Cooling air enters a robot's electrical box through a 54 mm round opening in an upright end wall, and oil or water dripping from above must stay out without choking the fan. Measured from the opening's centre, the wall has two M4 threads 46 mm up and 25 mm to either side; four fan screws on a 50 mm square stand 3 mm proud, in nuts 8 mm across; and the rim of the box's removable lid, 2 mm proud, begins 38 mm to one side. There is room for 60 mm in front of the wall and 100 mm above the centre, and 120 boxes are built a year.

Drips come from above, so a roof with two cheeks does the job and the front can stay open. One blank of 1.5 mm DC01, laser-cut and folded three times, gives roof, cheeks and screw flange without a weld.

The roof reaches 42 mm out, with its underside 31.5 mm above the centre. Drops falling up to about 35 degrees off vertical therefore miss the opening. It also clears the fan's nuts, which end 29 mm up.

The cheeks are cut back on a slope, from nearly full depth at the top to 8 mm from the wall at the bottom. The mouth is then about 73 x 63 mm, or 4600 mm2, twice the opening's 2290 mm2.

The flange turns up against the wall and is 66 mm wide, which keeps it 5 mm from the lid's rim. The cheeks start 3.5 mm off the wall, which is 1.5 mm further out than the rim beside them, and the lid comes off with the hood in place.

Screws alone don't seal the flange to the wall. Oil or water that runs down the wall would creep behind it and on into the opening, whose edge is only 4.5 mm below the roof. A bead of oil-resistant sealant therefore goes along the flange's top edge and down both its sides when the hood is screwed on. It is laid 3 mm wide, which leaves 2 mm to the lid's rim, so that it doesn't glue the lid down.

The part in build123d (millimetres):

```python
"""Fan hood. The wall's outer face is at x = -172 and the opening's centre at y = 175, z = 640; x points out of the wall, z up."""

import math
from build123d import *

X, Y, Z = Vector(1, 0, 0), Vector(0, 1, 0), Vector(0, 0, 1)
CUT = Mode.SUBTRACT
CLEAR = {3: 3.4, 4: 4.5, 5: 5.5, 6: 6.6, 8: 9, 10: 11, 12: 13.5, 16: 17.5, 20: 22}
BOX_X1 = -172
FAN_AT = (175, 640)
HOOD_SCREWS = [(FAN_AT[0] + a, FAN_AT[1] + 46) for a in (-25, 25)]


def on_x(x, pairs):
    return [Vector(x, y, z) for y, z in pairs]


def aim(at, way, across=None):
    """A place at `at` with its z along `way` and its x along `across`."""
    return Location(Plane(Vector(at), x_dir=across, z_dir=way))


def rods(points, way, d, length, mode=Mode.ADD):
    with Locations(*[aim(p, way) for p in points]):
        Cylinder(d / 2, length, align=(Align.CENTER, Align.CENTER, Align.MIN), mode=mode)


def holes(points, way, d, depth):
    rods(points, way, d, depth, CUT)


def outline(corners, plane=Plane.XY):
    """A sketch through corners (u, v) or (u, v, radius)."""
    with BuildSketch(plane) as sketch:
        turn = sum(a[0] * b[1] - b[0] * a[1] for a, b in zip(corners, corners[1:] + corners[:1]))
        Polygon(*[c[:2] for c in corners[:: 1 if turn > 0 else -1]], align=None)
        for corner in corners:
            if len(corner) > 2 and corner[2]:
                fillet(sketch.vertices().sort_by_distance((*corner[:2], 0))[0], corner[2])
    return sketch.sketch


def prism(axis, start, end, corners, mode=Mode.ADD):
    """An outline in (y, z), (x, z) or (x, y), extruded along x, y or z."""
    plane, way = {"x": (Plane.YZ.offset(start), X), "y": (Plane.XZ.offset(-start), Y), "z": (Plane.XY.offset(start), Z)}[axis]
    extrude(outline(corners, plane), amount=abs(end - start), dir=way * math.copysign(1, end - start), mode=mode)


def beside(path, t, closed=False):
    """The corners of a path, moved t to its left."""
    points, moved = [Vector(*p[:2]) for p in path], []
    for k, p in enumerate(points):
        legs = [(points[j % len(points)] - points[j - 1]).normalized() for j in (k, k + 1) if closed or 0 < j < len(points)]
        normals = [Z.cross(leg) for leg in legs]
        q = p + (normals[0] + normals[-1]) * (t / (1 + normals[0].dot(normals[-1])))
        moved.append((q.X, q.Y, legs[0].cross(legs[-1]).Z))
    return moved


def folded(axis, start, end, path, t, r):
    """Bent sheet: one face follows the path, the metal lies to its left, r is the inside radius."""
    other = beside(path, t)
    near = [(*p, 0 if abs(o[2]) < 1e-9 else r + t * (o[2] > 0)) for p, o in zip(path, other)]
    far = [(*o[:2], 0 if abs(o[2]) < 1e-9 else r + t * (o[2] < 0)) for o in other]
    prism(axis, start, end, near + far[::-1])


y, z = FAN_AT
with BuildPart() as part:
    folded("x", BOX_X1 + 3.5, BOX_X1 + 42, [(y + 38, z - 26), (y + 38, z + 33), (y - 38, z + 33), (y - 38, z - 26)], 1.5, 1.5)
    prism("y", y - 40, y + 40, [(BOX_X1 + 42, z + 27), (BOX_X1 + 8, z - 26), (BOX_X1 + 42, z - 26)], CUT)
    folded("y", y - 33, y + 33, [(BOX_X1, z + 54), (BOX_X1, z + 31.5), (BOX_X1 + 10, z + 31.5)], 1.5, 1.5)  # its top edge and sides are sealed to the wall with a 3 mm bead
    holes(on_x(BOX_X1, HOOD_SCREWS), X, CLEAR[4], 1.5)

result = part.part
```
